A strip washer's suction manifold, 0.2 kg, rides on this arm, which a screw drive raises and lowers over microplates. The arm is fixed to the front face of a slide. Its datum there is a 2.5 mm dowel, with M3 screws coming from behind 5 mm above and 5 mm below it. The manifold rests on a level face 5 mm above the dowel and locates on two upright 3 mm pins, 57.5 and 89.5 mm in front of the slide and 1 mm to the right of the dowel. A release tab 10 mm wide is screwed on from below with an M3 screw, 101.5 mm in front. The window in the cover leaves 8 mm to the right of the dowel. If the arm runs into something, the drive can push with 66 N. Expect drips of buffer solution; 400 arms are made a year.

The manifold needs a slim, stiff cantilever. I mill it from 6061-T6 and anodise it against buffer solution.

- **Section:** the beam is 10 mm wide and 11 mm high. Under the 0.2 kg manifold it bends by less than 0.01 mm.
- **Collision:** 66 N at the tip gives its highest beam stress at a 2.7 mm hole through the arm, 76 mm from the tip. There it is 66 x 76 / 147 = 34 MPa, far below the alloy's yield of about 275 MPa.
- **Root:** it grows to 19 mm height, which gives the two M3 screws a longer lever against tipping. Their threads are 8.5 mm deep, and a blind hole takes the dowel.
- **Top:** it is flat for about 84 mm. Two holes 7 mm deep take the manifold's pins.
- **Nose:** the front 6 mm is cut down to 4 mm thickness, with an M3 thread for the tab.

The profile is milled in one plane, except for the step at the nose: its inside corner is sharp, so an end mill cuts it from above. The cross holes are drilled in a jig.

CAD program (build123d, mm):

```python
"""Wash arm, drawn where it stands in the instrument: x to the right, y to the rear, z up.

The brief's dowel enters the arm's rear face at x = 261, y = 125.5, z = 141.
"""

from build123d import *

BULKHEAD_Y = 140
LIFT_PITCH = 47
SLIDE_Y = (-14.5, -10)
MOUNT_X = 15
ARM_RAIL_X, ARM_MOTOR_Z = 199, 90
LIFT_HEIGHTS = (47, 56, 30, 30)  # the carriages as drawn: dispense arm, wash arm, two syringes
ARM_ROOT_Y = BULKHEAD_Y + SLIDE_Y[0]
WASH_X, WASH_Z = (257, 267), (135, 146)
MODULE_X = (263, 433)
SYRINGE_LIFT_Y = 378
SYRINGE_MOTOR_Z = 46
PITCH = {2: 0.4, 2.5: 0.45, 3: 0.5, 4: 0.7, 5: 0.8, 6: 1, 10: 1, 20: 1}  # M10 and M20 are fine threads
FIT = 0.02  # a reamed hole is so much under a pressed pin or ring, or over a locating one
PIN_D = 2.5
CUT = Mode.SUBTRACT
WAYS = {"+X": (1, 0, 0), "-X": (-1, 0, 0), "+Y": (0, 1, 0), "-Y": (0, -1, 0), "+Z": (0, 0, 1), "-Z": (0, 0, -1)}
HOME = Location()


def seats(way, *points):
    """Places whose z points the given way: out of the work, for a screw."""
    return [Plane(p, x_dir=(0, 1, 0) if way[1] == "X" else (1, 0, 0), z_dir=WAYS[way]).location for p in points]


def within(frames, places):
    return [frame * place for frame in frames for place in places]


def rect(u, v, r=0):
    return [(u[0], v[0], r), (u[1], v[0], r), (u[1], v[1], r), (u[0], v[1], r)]


def outline(corners, plane=Plane.XY):
    """A polygon; a third number rounds its corner."""
    area = sum(a[0] * b[1] - b[0] * a[1] for a, b in zip(corners, corners[1:] + corners[:1]))
    corners = corners if area > 0 else corners[::-1]
    with BuildSketch(plane) as sketch:
        Polygon(*[c[:2] for c in corners], align=None)
        for c in corners:
            if c[2:] and c[2]:
                fillet(sketch.vertices().sort_by_distance((c[0], c[1], 0))[0], c[2])
    return sketch.sketch


def prism(axis, corners, span, mode=Mode.ADD, taper=0):
    """An outline drawn square to the axis, as (y, z), (x, z) or (x, y), and extruded from span[0] to span[1]."""
    plane = {"X": Plane.YZ.offset(span[0]), "Y": Plane.XZ.offset(-span[0]), "Z": Plane.XY.offset(span[0])}[axis]
    way = ("+" if span[1] > span[0] else "-") + axis
    if taper:
        face = outline(corners, plane).face()
        face = face if face.normal_at().dot(Vector(WAYS[way])) > 0 else -face
        return extrude(face, abs(span[1] - span[0]), taper=taper, mode=mode)
    return extrude(outline(corners, plane), abs(span[1] - span[0]), dir=WAYS[way], mode=mode)


def turned(profile, places=(HOME,), mode=Mode.ADD):
    """A profile of (radius, z) revolved about each place's z."""
    with BuildPart() as shape:
        revolve(outline(profile, Plane.XZ), Axis.Z)
    add([shape.part.solid().moved(p) for p in places], mode=mode)


def bore(places, d, start, end):
    turned(rect((0, d / 2), (-end, -start)), places, CUT)


def drilled(places, d, start, end):
    """A blind hole that ends in the drill's point."""
    turned([(0, -start), (d / 2, -start), (d / 2, -end), (0, -end - 0.3 * d)], places, CUT)


def tapped(places, m, start, end):
    """A blind thread, its tap drill two pitches deeper."""
    core, floor = m - PITCH[m], end + 2 * PITCH[m]
    turned([(0, -start), (m / 2, -start), (m / 2, -end), (core / 2, -end), (core / 2, -floor), (0, -floor - 0.3 * core)], places, CUT)


LIFTS = [Pos(ARM_RAIL_X + k * LIFT_PITCH, BULKHEAD_Y, ARM_MOTOR_Z) for k in (0, 1)]
LIFTS += [Pos(MODULE_X[0], SYRINGE_LIFT_Y - k * LIFT_PITCH, SYRINGE_MOTOR_Z) * Rot(0, 0, -90) for k in (0, 1)]
SLIDES = [lift * Pos(0, 0, h) for lift, h in zip(LIFTS, LIFT_HEIGHTS)]
MOUNT_SCREWS = seats("+Y", *[(MOUNT_X, SLIDE_Y[1], z) for z in (-10, 0)])
MOUNT_DOWEL = seats("+Y", (MOUNT_X, SLIDE_Y[0], -5))
WASH_PINS = seats("+Z", *[(sum(WASH_X) / 2, y, WASH_Z[1]) for y in (36, 68)])
TAB_SCREW = seats("-Z", (sum(WASH_X) / 2, 24, 123))


def slide_holes(slide):
    tapped(within([slide], MOUNT_SCREWS), 3, SLIDE_Y[1] - SLIDE_Y[0], 13)
    drilled(within([slide], MOUNT_DOWEL), PIN_D + FIT, 0, 6.5)


low, high = WASH_Z
with BuildPart() as arm:
    prism("X", [(20, low), (112, low, 3.2), (116, 131.5), (ARM_ROOT_Y, 131.5), (ARM_ROOT_Y, 150.5), (114, 150.5), (114, high, 3.2), (26, high, 1), (26, 139), (20, 139)], WASH_X)
    slide_holes(SLIDES[1])
    drilled(WASH_PINS, 3 - FIT, 0, 7)
    bore(seats("+Z", (sum(WASH_X) / 2, 96, high)), 2.7, 0, 11)
    bore(TAB_SCREW, 3, 11, 17)

result = arm.part
```
